Design the upper cover of an upright cleaning robot. It frames the service lid, shelters two cameras and lets the push handle through. Datum: x forward, y left, z up from the floor.

- Top surface rises to z 1,000. The joint with the body runs from z 629 at x 283 to z 899 at x −240.
- Lid: x −203 to 192, y ±145, skin 3 mm, hinged at the rear; its tail dips as it opens.
- Four posts with M4 threads at x −65 and 97, y ±131, z 965.
- Camera bracket, hung at (206, ±48, 954). One camera looks level through a 63 × 35 mm pane at z 889. The other, at (230, 0, 849), looks 6 to 64° downward through a 66 × 22 mm pane.
- Handle collars, 40.5 mm, along y at x −190, z 917; the frame takes their load.
- Warm air must escape. No screws in sight.
- 1,500 a year.

The hood is a deep shell with many fittings, so I mould it in ABS with a 3 mm wall. It leaves the tool along z, since its walls lean inward all the way up.

The downward camera needs a clear view, so the front is hollowed into a recess under a brow, and that camera looks out from beneath the brow. The recess, both camera openings and the handle holes lie across the pull and need slides. Behind the brow the inside widens again above the recess, by up to 9 mm, so the core needs lifters there.

Both panes are bonded from behind to flat seats, round openings of 56 × 28 and 60 × 15 mm. The upper sill falls outward by 28°, so water runs off.

The lid lies in a step 3.5 mm deep. The ledge under it holds the four screw wells, which the closed lid hides. It stops at x −130, to let the lid's tail dip. A finger dish runs in under the front edge.

Handle holes are 41 mm, so the collars pass without touching. Warm air leaves mostly by the gap behind the lid's tail, 3.5 mm wide and 290 mm long, or about 1,000 mm². Two 6 mm holes in the rear shoulders add only 57 mm², so that gap must stay open.

The model, in CadQuery:

```python
"""Hood."""

import math
import cadquery as cq

SIDES = (1, -1)  # left, right
UP = (0, 0, 1)
AHEAD = (1, 0, 0)
ASTERN = (-1, 0, 0)
FAR, SKY = 400, 1100  # beyond the robot, sideways and upward
CLEAR = {3: 3.4, 4: 4.5, 5: 5.5, 6: 6.6, 8: 9}  # ISO 273 clearance holes
WALL, GAP, DRAFT = 3, 1, 0.7
WAIST_X, REAR_FULL, BOW = -40, 6, 0.08  # the widest station; how square the rear corners are; how much the flanks bow
BODY_ROWS = [(220, -308, 296, 258, 7), (500, -296, 295, 251, 4.5), (750, -271, 277, 232, 3.4), (980, -235, 241, 198, 3)]  # z, rear, front, half width, fullness of the front
CROWN = [(-300, 975), (-100, 990), (40, 1000), (170, 985), (300, 925)]
CROWN_BLEND, HOOD_LEAN, HOOD_TUCK, HOOD_FOOT = 40, 11, 7, 610
HOOD_SEAM = [(-240, 899), (-40, 817), (150, 725), (283, 629)]
WELL_BORE, WELL_D = 7.6, 11.6
BOSS_D, PILOT_D = 8.4, 3.3  # for 4.2 thread-forming screws
SCOOP_ROWS, SCOOP_BOW = [(645, 283, 54), (825, 251, 104), (859, 266, 104)], 520  # the camera recess: z, x and half width of its floor
SCOOP_BLEND = 20
WINDOW_X, WINDOW_Z, WINDOW_W, WINDOW_H, SILL_FALL = 242, 889, 56, 28, 28
WINDOW_LAP, WINDOW_AIR = 3.5, 1.5  # the pane is bonded behind its opening, all round; its distance from the camera
BROW_X = 247.7
BROW_Z = 831.5
BROW_LEAN = 8
BROW_WINDOW = (60, 15)
LID_X, LID_HALF, LID_RADII, LEDGE = (-203, 192), 145, (4, 80), 14
GRIP_X, GRIP_Z, GRIP = 196.5, 962, (29, 24)  # the finger dish that runs in under the lid
SHOULDER_HOLE, SHOULDER_HOLE_D = (-185, 160), 6
LEDGE_END = -130
HOOD_POSTS = [(-65, 131), (97, 131)]
HOOD_SEAT = 965
SPRUE_X, SPRUE_Y, GATE_NOTCH = 45, -28, 12
HOOD_GATES = [(LID_X[1] - LEDGE, SPRUE_Y), *[(SPRUE_X, side * (LID_HALF - LEDGE)) for side in SIDES]]
STOP_X = 58
HANDLE_X = -190
HANDLE_Z = 917
COLLAR_D = 41
COLLAR_Y = (163, 198)


def through(rows, u):
    """The values at u of the smooth curves through the rows' columns."""
    weights = [math.prod((u - b[0]) / (a[0] - b[0]) for b in rows if b is not a) for a in rows]
    return [sum(w * row[k] for w, row in zip(weights, rows)) for k in range(1, len(rows[0]))]


def beyond(origin, way):
    """All that lies in front of a plane at origin that looks along way."""
    return cq.Workplane(cq.Plane(origin, (0, 1, 0), way)).rect(2 * SKY, 2 * SKY).extrude(2 * SKY)


def tilted(angle):
    """The way ahead, turned down by an angle."""
    return math.cos(math.radians(angle)), 0, -math.sin(math.radians(angle))


def slope(length, angle=DRAFT):
    return length * math.tan(math.radians(angle))


def plan(turn, rear, front, half, full, inset):
    """A point of the plan outline: a rectangle with bowed sides and soft corners."""
    c, s = math.cos(turn), math.sin(turn)
    end, full = (front, full) if c > 0 else (rear, REAR_FULL)
    reach = (1 - BOW) * (abs(c) ** full + abs(s) ** full) ** (-1 / full) + BOW
    return WAIST_X + (abs(end - WAIST_X) * reach - inset) * c, (half * reach - inset) * s


def ring(point, angles=range(-180, 180, 9)):
    """A closed curve through point(turn) at the angles round the robot."""
    points = [cq.Vector(*point(math.radians(angle))) for angle in angles]
    edge = cq.Edge.makeSpline(points, periodic=True, parameters=[*angles, angles[0] + 360])
    return cq.Wire.assembleEdges([edge])


def stacked(bands):
    """The solid inside bands of rings, each band lofted by itself."""
    faces = [face for rings in bands for face in cq.Solid.makeLoft(rings).Faces() if face.geomType() != "PLANE"]
    ends = [cq.Face.makeFromWires(end) for end in (bands[0][0], bands[-1][-1])]
    return cq.Solid.makeSolid(cq.Shell.makeShell([*faces, *ends]))


def side_zone(curve, *corners):
    """All that lies, seen from the side, between a curve and some corners."""
    return (
        cq.Workplane("XZ", origin=(0, FAR, 0))
        .moveTo(*curve[0])
        .spline(curve[1:], includeCurrent=True)
        .polyline(corners, includeCurrent=True)
        .close()
        .extrude(2 * FAR)
    )


def above_crown(depth):
    return side_zone([(x, z - depth) for x, z in CROWN], (FAR, SKY), (-FAR, SKY))


def above_hood_seam(shift):
    return side_zone([(x, through(HOOD_SEAM, x)[0] + shift) for x in range(-330, 331, 110)], (FAR, SKY), (-FAR, SKY))


def tapers(seats, d, length, angle=DRAFT):
    """Drafted pins along z that widen from d."""
    pin = cq.Solid.makeCone(d / 2, d / 2 + slope(length, angle), length)
    return cq.Workplane("XY").pushPoints(seats).eachpoint(lambda at: pin.moved(at), True, combine=True)


def rounded(length, width, radius, at):
    """A rounded rectangle to loft from."""
    return cq.Sketch().rect(length, width).vertices().fillet(radius).moved(cq.Location(at))


def drafted(workplane, length, width, radius, depth, angle=DRAFT):
    """A rounded rectangle on the workplane that widens with depth."""
    grow = slope(depth, angle)
    return workplane.placeSketch(
        rounded(length, width, radius, (0, 0, 0)),
        rounded(length + 2 * grow, width + 2 * grow, radius + grow, (0, 0, depth)),
    ).loft(ruled=True)


def well_bores(seats):
    """Sunk screw holes, each with a floor of one wall on its seat."""
    return (
        cq.Workplane("XY", origin=(0, 0, -2 * WALL))
        .pushPoints(seats)
        .circle(CLEAR[4] / 2)
        .extrude(4 * WALL)
        .union(tapers(seats, WELL_BORE, 70).translate((0, 0, WALL)))
    )


HOOD_SEATS = [(x, side * y, HOOD_SEAT) for x, y in HOOD_POSTS for side in SIDES]
CAMERA_SEATS = [(206, side * 48, 954) for side in SIDES]


def scoop(grow):
    """The recess under the camera's brow; its bowed floor blends into its flanks."""
    sections = []
    for (z, x, half), lift in zip(SCOOP_ROWS, (0, 0.2, 0.4)):
        floor, edge, half = x - grow, x - grow - half**2 / (2 * SCOOP_BOW), half + 0.6 * grow
        outline = (
            cq.Workplane("XY", origin=(0, 0, z + lift * grow))
            .moveTo(edge, -half)
            .threePointArc((floor, 0), (edge, half))
            .lineTo(edge + 45, half + 25)
            .lineTo(edge + 45, -half - 25)
            .close()
        )
        face = cq.Face.makeFromWires(outline.val())
        corners = sorted(face.Vertices(), key=lambda v: v.X)[:2]
        sections.append(face.fillet2D(SCOOP_BLEND + grow, corners).outerWire())
    return cq.Workplane(obj=cq.Solid.makeLoft(sections, True))


def dome(inset):
    """The hood's wall, its crown and the blend between them."""
    lean = math.radians(HOOD_LEAN)

    def shoulder(turn):
        z = HOOD_SEAT
        for _ in range(3):
            z = through(CROWN, plan(turn, *through(BODY_ROWS, z), HOOD_TUCK)[0])[0] - CROWN_BLEND * (1 - math.sin(lean))
        return z

    def blend(turn, share):
        angle = lean + share * (math.pi / 2 - lean)
        x, y = plan(turn, *through(BODY_ROWS, shoulder(turn)), HOOD_TUCK + CROWN_BLEND * math.cos(lean) - (CROWN_BLEND - inset) * math.cos(angle))
        return x, y, through(CROWN, x)[0] - CROWN_BLEND + (CROWN_BLEND - inset) * math.sin(angle)

    def wall(turn, share):
        row = through(BODY_ROWS, HOOD_FOOT + share * (shoulder(turn) - HOOD_FOOT))
        return *plan(turn, *row, HOOD_TUCK + inset * math.cos(lean)), HOOD_FOOT + share * (blend(turn, 0)[2] - HOOD_FOOT)

    def crown(turn, share):
        x, y, _ = blend(turn, 1)
        x = x * (1 - share) + (STOP_X + 4 * math.cos(turn)) * share
        y = y * (1 - share) + 4 * math.sin(turn) * share
        return x, y, through(CROWN, x if share < 1 else STOP_X)[0] - inset

    bands = [[ring(lambda turn: band(turn, k / 6)) for k in range(7)] for band in (wall, blend, crown)]
    return cq.Workplane(obj=stacked(bands))


def lid_zone(grow):
    """The lid's outline, upright."""
    rear, front = [max(radius + grow, min(LID_RADII)) for radius in LID_RADII]
    return (
        cq.Workplane("XY", origin=(sum(LID_X) / 2, 0, HOOD_SEAT - 20))
        .rect(LID_X[1] - LID_X[0] + 2 * grow, 2 * (LID_HALF + grow))
        .extrude(100)
        .edges("|Z and <X")
        .fillet(rear)
        .edges("|Z and >X")
        .fillet(front)
    )


def window_mouth():
    """The upper camera's opening, whose sill falls outward."""
    sections = []
    for depth in (-1, 24):
        spread, fall = slope(depth, 1), slope(depth, SILL_FALL)
        sections.append(rounded(WINDOW_W + 2 * spread, WINDOW_H + 2 * spread + fall, 6 + spread, (0, -fall / 2, depth)))
    return cq.Workplane("YZ", origin=(WINDOW_X + 1, 0, WINDOW_Z)).placeSketch(*sections).loft(ruled=True)


def brow_mouth(grow=0):
    plane = cq.Workplane("YZ", origin=(BROW_X - 10, 0, BROW_Z))
    return drafted(plane, BROW_WINDOW[0] + 2 * grow, BROW_WINDOW[1] + 2 * grow, 3 + grow, 30, 1)


def finger_dish(grow=0):
    plane = cq.Workplane("XY", origin=(GRIP_X, 0, GRIP_Z - grow))
    return drafted(plane, GRIP[0] + 2 * grow, GRIP[1] + 2 * grow, 8 + grow, 30, 1)


skin = dome(WALL / 2)  # the middle of the wall

hood = dome(0).cut(scoop(0)).intersect(above_hood_seam(GAP / 2)).cut(dome(WALL).cut(scoop(WALL)))

# the lid lies on it
ledge = (
    lid_zone(GAP + WALL)
    .intersect(above_crown(2 * WALL + 0.5))
    .union(tapers(HOOD_SEATS, WELL_D, 50))
    .intersect(beyond((LEDGE_END - 30, 0, 0), AHEAD))
    .intersect(skin)
)
hood = hood.union(ledge).union(finger_dish(WALL - 0.5).intersect(skin))

# a flat seat for the upper pane, which runs out into the wall above it
sill_z = WINDOW_Z - WINDOW_H / 2 - WINDOW_LAP
frame = (
    drafted(cq.Workplane("XY", origin=(WINDOW_X, 0, sill_z - 12)), 50, WINDOW_W + 2 * WINDOW_LAP, 2, 75, 1)
    .intersect(skin)
    .intersect(beyond((WINDOW_X + WINDOW_AIR, 0, WINDOW_Z), tilted(-1)))
    .intersect(beyond((WINDOW_X, 0, sill_z), tilted(SILL_FALL - 90)))
)

# the lower pane is bonded to it
seat = (
    brow_mouth(WALL + 0.5)
    .intersect(skin)
    .cut(scoop(WALL / 2))
    .intersect(beyond((BROW_X, 0, BROW_Z), tilted(BROW_LEAN)))
)
hood = hood.union(frame).union(seat)
hood = hood.cut(lid_zone(GAP).intersect(above_crown(WALL + 0.5)))

gates = cq.Workplane("XY", origin=(0, 0, HOOD_SEAT - 50)).pushPoints(HOOD_GATES).circle(GATE_NOTCH / 2).extrude(100)
posts = cq.Workplane("XY", origin=(0, 0, -50)).pushPoints(HOOD_SEATS).circle(WELL_D / 2 + 3).extrude(100)
mouth = (
    lid_zone(GAP + 0.5)
    .translate((-2 * GAP, 0, 0))
    .intersect(beyond((LEDGE_END, 0, 0), ASTERN))  # the lid's tail dips in here
    .union(lid_zone(-LEDGE))
    .union(gates)  # the gates are cut out here
    .cut(posts)
)
hood = hood.cut(mouth).cut(well_bores(HOOD_SEATS))

hood = hood.union(tapers(CAMERA_SEATS, BOSS_D, 70).intersect(skin))
hood = hood.cut(tapers(CAMERA_SEATS, PILOT_D, 15, -DRAFT))
hood = hood.cut(window_mouth()).cut(brow_mouth()).cut(finger_dish())

shoulder_holes = [(SHOULDER_HOLE[0], side * SHOULDER_HOLE[1], HOOD_SEAT) for side in SIDES]
hood = hood.cut(tapers(shoulder_holes, SHOULDER_HOLE_D, 30))  # warm air leaves here
for side in SIDES:
    collar = cq.Solid.makeCone(
        COLLAR_D / 2,
        COLLAR_D / 2 + slope(60),
        60,
        cq.Vector(HANDLE_X, side * COLLAR_Y[0], HANDLE_Z),
        cq.Vector(0, side, 0),
    )
    hood = hood.cut(collar)

result = hood
```
